When the power fails, a mechanic winds a robot's arm by hand with a hexagon key. The key must always hang on the machine, ready to grab.
- The key is ISO 2936, 5 mm across flats, with legs of 160 and 33 mm. It hangs by its short leg, long leg down, and lifts straight up.
- The holder sits on the flat side of an upright aluminium column, 120 mm wide with a 2 mm wall. Its inside can be reached only through a service opening in the opposite side, past the cables.
- The long leg hangs 46 mm from the column's centreline. The holder must stay between the centreline and the flat's edge at 58 mm, and within 20 mm of the face.
- The column turns at up to 45 degrees a second and rides on a cart over rough ground. The key mustn't jump out.
- Dew and dust.
- Make 10 a year.

A clip would hold the key, but it would wear and need a pull. Gravity is enough if the long leg is well guided, so it drops through a 7 mm bore, 35 mm deep in all, counting the groove at the top. The key measures 5.8 mm over its corners, so it slides freely even with dust in the bore.

The short leg lies in a groove 7 mm wide and 5 mm deep, which stops the key from turning as the column swings. The corner where groove and bore meet is cut away at 45 degrees over 7 mm, to make room for the key's bend.

The back is a plate 4 mm thick with two 4.5 mm holes for tapping screws, since a nut inside the column could be held only through the service opening, past the cables. Both holes sit to one side of the bore, where a screwdriver has a clear way. The whole is 44 mm wide and stands 12 mm off the face. At ten a year it is printed in PA12 powder, which makes bore and groove without tooling.

The model, in build123d:

```python
"""Key holder."""

from functools import cache
from build123d import *

CLEAR = {3: 3.4, 4: 4.5, 5: 5.5, 6: 6.6, 8: 9}
HEX_KEY = 5
HOLDER_AT, HOLDER, HOLDER_SCREW_X = (46, 520), (44, 12, 30), (14, 28)  # bore's axis from the column's centreline, and groove's floor from the ground; width, depth, and height below the groove's floor; screws from the bore's axis
CLIP_FOOT = 4
CUT = Mode.SUBTRACT
HOLDER_SCREWS = [(HOLDER_AT[0] - x, HOLDER_AT[1] - HOLDER[2] + 8) for x in HOLDER_SCREW_X]


def block(xs, ys, zs, mode=Mode.ADD):
    with Locations((min(xs), min(ys), min(zs))):
        Box(*(abs(b - a) for a, b in (xs, ys, zs)), align=Align.MIN, mode=mode)


def span(size, middle=0):
    return middle - size / 2, middle + size / 2


def slab(xs, ys, radius, start, end, plane=Plane.XY, mode=Mode.ADD):
    """A plate with round corners, from start to end along the plane's normal."""
    with BuildSketch(plane.offset(start)) as outline:
        with Locations((sum(xs) / 2, sum(ys) / 2)):
            RectangleRounded(abs(xs[1] - xs[0]), abs(ys[1] - ys[0]), radius)
    extrude(outline.sketch, end - start, dir=plane.z_dir, mode=mode)


def prism(points, start, end, plane=Plane.XY, radius=0, mode=Mode.ADD):
    with BuildSketch(plane.offset(start)) as outline:
        Polygon(*points, align=None)
        if radius:
            fillet(outline.vertices(), radius)
    extrude(outline.sketch, end - start, dir=plane.z_dir, mode=mode)


def pierce(points, d, start, end, plane=Plane.XY, mode=CUT):
    """Round holes (or bosses) at points of a plane."""
    with BuildSketch(plane.offset(start)) as rounds:
        with Locations(*points):
            Circle(d / 2)
    extrude(rounds.sketch, end - start, dir=plane.z_dir, mode=mode)


SIDE = Plane.XZ  # x and z as they are; its normal points to -y


@cache
def make_key_holder():
    """z = 0 is the floor of the groove in which the key's short leg lies; y = 0 lies on the column. x = 0 is the bore's axis, and the column's centreline is at x = -46."""
    (width, depth, height), bore = HOLDER, HEX_KEY + 2
    with BuildPart() as part:
        slab((7 - width, 7), (-height, HEX_KEY), 3, -CLIP_FOOT, 0, SIDE)
        slab((7 - width, 7), (0, depth), 2, -8, HEX_KEY)
        slab(span(14), (0, depth), 2, -height, 0)
        block((-width, 0), span(bore, depth / 2), (0, HEX_KEY), CUT)
        pierce([(0, depth / 2)], bore, -height, HEX_KEY)
        prism([(0, -7), (0, 0), (-7, 0)], *span(bore, -depth / 2), SIDE, mode=CUT)
        pierce([(x - HOLDER_AT[0], z - HOLDER_AT[1]) for x, z in HOLDER_SCREWS], CLEAR[4], -CLIP_FOOT, 0, SIDE)
    return part.part


result = make_key_holder()
```
